- Holds the pilot's camera in the nose of a small aircraft, looking straight ahead.
- Datum: front of the camera's case at x 0, x aft; y 0 on the middle; z 0 on the nose's shelves.
- Camera: 19 x 19, 14 deep, 7 g, lens axis at z 11.5. It has an M2 thread in each side at x 7, z 11.5. Its lead leaves at the back.
- Shelves: two, 1 wide, at y ±8 to 9, from x 0 to 28.
- One M3 screw comes up from below at x 22, y 0.
- Camera and bracket go in together from behind, through a notch 27.6 wide.
- Loads: jolts of belly landings.
- Make 100 a year.

With a 7 g camera the load is small, so stiffness and easy fitting matter more than strength. I print the bracket in PETG filament, floor on the bed, which needs no support.

- The floor is 30 x 22.9 x 1.8 mm and rests on both shelves.
- Two cheeks, 1.8 mm thick and 16.5 high, stand 19.3 mm apart. An M2 screw through each, in a 2.4 mm hole, holds the camera at its own threads. With a gap of 19 mm the camera would have no play, and a print that comes out 0.2 mm narrow would pinch it; at 19.3 mm such a print still leaves 0.1 mm. The screws draw the cheeks in. Their heads bring the width to 26.1 mm, which passes the 27.6 mm notch.
- The cheeks widen towards the floor, where a jolt bends them most.
- The single M3 screw goes into a heat-set insert in a boss 9 mm across and 5.4 high. The boss starts 3.5 mm behind the camera, which leaves the lead free.

The part in OpenSCAD (millimetres):

```openscad
// Camera bracket. Carries the camera between two cheeks..

$fn = 96;

CAMERA_X = 20;
CAMERA_Z = 72.5;
CAMERA = 19;
CAMERA_PLAY = 0.3;  // between the cheeks, for the print's scatter; the screws draw them in
CAMERA_DEPTH = 14;
BRACKET_Z = 61;
BRACKET_END = 50;
BRACKET_WALL = 1.8;
BRACKET_SCREW_X = 42;
CHEEK_Y = (CAMERA + CAMERA_PLAY) / 2 + BRACKET_WALL;
eps = 0.01;

module plate() {
    linear_extrude(BRACKET_WALL)
        offset(r = 1)
            translate([1, 1 - CHEEK_Y])
                square([BRACKET_END - CAMERA_X - 2, 2 * CHEEK_Y - 2]);
}

module cheek() {
    rotate([90, 0, 0])
        linear_extrude(BRACKET_WALL)
            difference() {
                polygon([[1, 0], [CAMERA_DEPTH + 6, 0], [CAMERA_DEPTH - 2, 16.5], [2, 16.5]]);
                translate([CAMERA_DEPTH / 2, CAMERA_Z - BRACKET_Z])
                    circle(d = 2.4);
            }
}

module bracket() {
    difference() {
        union() {
            plate();
            translate([BRACKET_SCREW_X - CAMERA_X, 0, 0])
                cylinder(r = 4.5, h = 5.4);
        }
        translate([BRACKET_SCREW_X - CAMERA_X, 0, -eps])
            cylinder(d = 4, h = 5.4 + 2 * eps);  // M3 heat-set insert
    }
    for (y = [CHEEK_Y, BRACKET_WALL - CHEEK_Y])
        translate([0, y, 0])
            cheek();
}

bracket();
```
